A drone of 8.9 kg stands on two side frames, and this is the left one, 20 a year; in a level landing at 2 m/s each of its two feet takes 500 N and should give about 20 mm. With the datum on the ground under the rotors' centre (x left, y aft, z up), it plugs into two sockets for a 20 x 38 mm section with 9 mm corners, at y = -216 and 210, on axes through x = 100, z = 184 that lean inward 42 degrees; each is 48 mm deep from 7 mm up the axis and ends in a seat tilted 35 degrees toward the aircraft's middle, with two M4 bolts coming through it, 16 mm from the axis on that side and 10 mm on the other. Rubber pads, 10 x 36 x 5 mm, go under it at x = 191, y = -197 and 177.

The frame is spring and leg in one, so I want a tough, hollow, curved piece: sintered PA12, built standing on end so that the struts bend along the layers.

Each strut leaves its socket straight and then bows down on a 250 mm radius, which gives part of the travel. The moment grows to 500 · 0.091 = 45 N m at the root, so the flanks thicken from 1.5 mm to 6 mm on the way up. That keeps bending near 24 MPa at 500 N; corners see more and need a drop test. The tongues keep the full section and carry M4 inserts in their slanted ends.

On its own the frame is too stiff. Lever² · length / I, summed along a strut, is 29 per mm, so with PA12's 1700 MPa a foot gives 500 / 1700 · 29 = 9 mm, not 20. On the frame alone, a landing at 2 m/s would load each foot with some 730 N and the root with 35 MPa. So a guided spring foot of 45 N/mm with 12 mm of stroke goes between each sole and its pad: it gives 500 / 45 = 11 mm, which with the frame's 9 makes the 20. I ask the pads' designer for it, 20 mm high: a 4 mm saddle glued over the sole, the stroke, and a 4 mm shoe for the pad, with a spring on either side of the leg, where there is height for the coils. At some 60 g each, four add 0.24 kg to the drone's 8.9. The soles lie 20 mm above the pads for it and the lower rail is as high, which keeps the sockets at z = 184 and, at full stroke, the frame 13 mm off the ground. The frame is then no longer the only spring, which the buyer has to accept.

A lower rail joins the struts, with a triangular window in front. The soles are 6 mm thick over the spring feet. Powder leaves by 7 mm channels through the tongues and by slots underneath.

The part in build123d (millimetres):

```python
"""Left landing frame."""

import math
from functools import cache
from build123d import *

UP = (Align.CENTER, Align.CENTER, Align.MIN)
DOWN = (Align.CENTER, Align.CENTER, Align.MAX)
SIDES = (1, -1)
LEG_ROOT, LEG_SLANT, LEG_STRAIGHT, LEG_BOW = (100, 184), 42, 42, 250
LEG_T, LEG_ROUND, LEG_WALL, STRUT_W, STRUT_Y = 20, 9, 1.5, 38, (-216, 210)
TRACK, LEG_VIEW = 380, 25  # the outline lies in a plane through the foot, leaning in by LEG_VIEW
LEG_LOWER = [(-235, 160, 300), (-247, 12, 44), (-90, 25, 500), (80, 26, 500), (227, 13, 42), (220, 110, 300), (229, 176, 100)]  # y, height, radius
LEG_UPPER = [(191, 170, 100), (183, 61, 72), (-197, 116, 52)]
LEG_WINDOW = [(-218, 106, 16), (-196, 45, 30), (-48, 47, 10)]
LEG_CORE = [(22, 9.2), (32, 7.7), (LEG_SLANT, 6.2)]  # angle on the bow, half width of the hollow: the flanks thicken with the moment
LEG_CHANNEL, LEG_OUTLET, LEG_OUTLETS = 7, (36, 9), [(-130, 9.5), (-20, 10), (105, 10), (-150, 23)]  # ways out for the powder (y, angle on the bow), underneath
TONGUE_FROM = 7
TONGUE_L = 48
SEAT_TILT = 35
LEG_BOLTS = (-16, 10)
PAD, PAD_X, PAD_Y, SOLE_T = (10, 36, 5), 191, (-197, 177), 6
SPRING_FOOT = 20  # height of the spring foot between each sole and its pad, unloaded
STRUTS = [Pos(side * LEG_ROOT[0], y, LEG_ROOT[1]) * Rot(0, -side * LEG_SLANT, 0) * Pos(0, 0, TONGUE_FROM) for side in SIDES for y in STRUT_Y]
LEG_SEATS = [strut * Pos(0, 0, TONGUE_L) * Rot(0, 0, 180 * (strut.position.Y < 0)) * Rot(SEAT_TILT, 0, 0) for strut in STRUTS]
BOLT_AXES = [seat * Pos(0, y, 0) for seat in LEG_SEATS for y in LEG_BOLTS]


def rounded(corners):
    """The face within corners (x, y, radius)."""
    with BuildSketch() as outline:
        with BuildLine():
            Polyline([corner[:2] for corner in corners], close=True)
        make_face()
        for x, y, radius in corners:
            if radius:
                fillet(outline.vertices().sort_by_distance((x, y, 0))[0], radius)
    return outline.sketch


def on_strut(along, out=0.0):
    """A point (x, z) of the left struts, measured up from their root and outward from their middle."""
    return Vector(LEG_ROOT) + Vector(out, along).rotate(Axis.Z, LEG_SLANT)


def on_bow(angle, out=0.0):
    return on_strut(-LEG_STRAIGHT, -LEG_BOW) + Vector(LEG_BOW + out, 0).rotate(Axis.Z, angle)


def leg_body(wall, top):
    """The left landing frame up to a place on its struts, or the room inside it."""
    view, half = math.radians(LEG_VIEW), LEG_T / 2 - wall
    front, rear = ([(y + side * STRUT_W / 2, 300, 0) for side in SIDES] for y in STRUT_Y)
    with BuildPart() as leg:
        with BuildSketch(Plane.XZ):
            with BuildLine():
                bows = [CenterArc(on_bow(0, -LEG_BOW), LEG_BOW + side * half, LEG_SLANT, -LEG_SLANT - 2) for side in SIDES]
                Polyline(bows[0] @ 0, on_strut(top, half), on_strut(top, -half), bows[1] @ 0)
                Line(bows[0] @ 1, bows[1] @ 1)
            make_face()
        slab = extrude(amount=300, both=True)
        with BuildSketch(Plane((TRACK / 2, 0, 0), x_dir=(0, 1, 0), z_dir=(math.cos(view), 0, math.sin(view)))):
            add(rounded([*front, *LEG_LOWER, *rear, *LEG_UPPER]))
            add(rounded(LEG_WINDOW), mode=Mode.SUBTRACT)
            if wall:
                offset(amount=-wall)
        extrude(amount=80, both=True, mode=Mode.INTERSECT)
        cheeks = slab.faces().sort_by(SortBy.AREA)[-4:]
        seams = slab.edges().filter_by(Axis.Y)
        on = lambda edge, shapes: any(shape.distance_to(edge @ 0.5) < 1e-3 for shape in shapes)
        fillet([edge for edge in leg.edges() if on(edge, cheeks) and not on(edge, seams)], LEG_ROUND - wall)
        with Locations(*[(PAD_X, y, PAD[2] + SPRING_FOOT + (SOLE_T if wall else 0)) for y in PAD_Y]):
            Box(40, 220, 30, align=DOWN, mode=Mode.SUBTRACT)  # soles
    return leg.part


@cache
def make_left_landing_frame():
    with BuildPart() as room:
        add(leg_body(LEG_WALL, TONGUE_L))
        with BuildSketch(Plane.XZ):
            with BuildLine():
                outer, inner = (ThreePointArc(*[on_bow(angle, side * half) for angle, half in LEG_CORE]) for side in SIDES)
                crown = ThreePointArc(on_strut(0, LEG_CHANNEL / 2 + 0.5), on_strut(LEG_CHANNEL / 2), on_strut(0, -LEG_CHANNEL / 2 - 0.5))
                Line(outer @ 1, crown @ 0)
                Line(inner @ 1, crown @ 1)
                Polyline(outer @ 0, on_bow(12, LEG_T), on_bow(0, LEG_T), on_bow(0, -LEG_T), inner @ 0)
            make_face()
        extrude(amount=300, both=True, mode=Mode.INTERSECT)
    with BuildPart() as leg:
        add(leg_body(0, TONGUE_FROM + TONGUE_L + STRUT_W / 2))
        with Locations(*LEG_SEATS[:2]):
            Box(2 * LEG_T, 2 * STRUT_W, STRUT_W, align=UP, mode=Mode.SUBTRACT)
        chamfer([edge for seat in LEG_SEATS[:2] for edge in leg.faces().sort_by_distance(seat.position)[0].edges()], 1)
        add(room.part, mode=Mode.SUBTRACT)
        with Locations(*STRUTS[:2]), Locations((0, 0, -2 * TONGUE_FROM)):
            Cylinder(LEG_CHANNEL / 2, 2 * TONGUE_L, align=UP, mode=Mode.SUBTRACT)
        with Locations(*BOLT_AXES[:4]):
            Cylinder(2.5, 9, align=DOWN, mode=Mode.SUBTRACT)  # INSERT M4
        with BuildSketch(*[Pos(on_bow(angle).X, y, on_bow(angle).Y) * Rot(0, -angle, 0) for y, angle in LEG_OUTLETS]):
            SlotOverall(*LEG_OUTLET, rotation=90)
        extrude(amount=LEG_T / 2, both=True, mode=Mode.SUBTRACT)
    return leg.part


result = make_left_landing_frame()
```
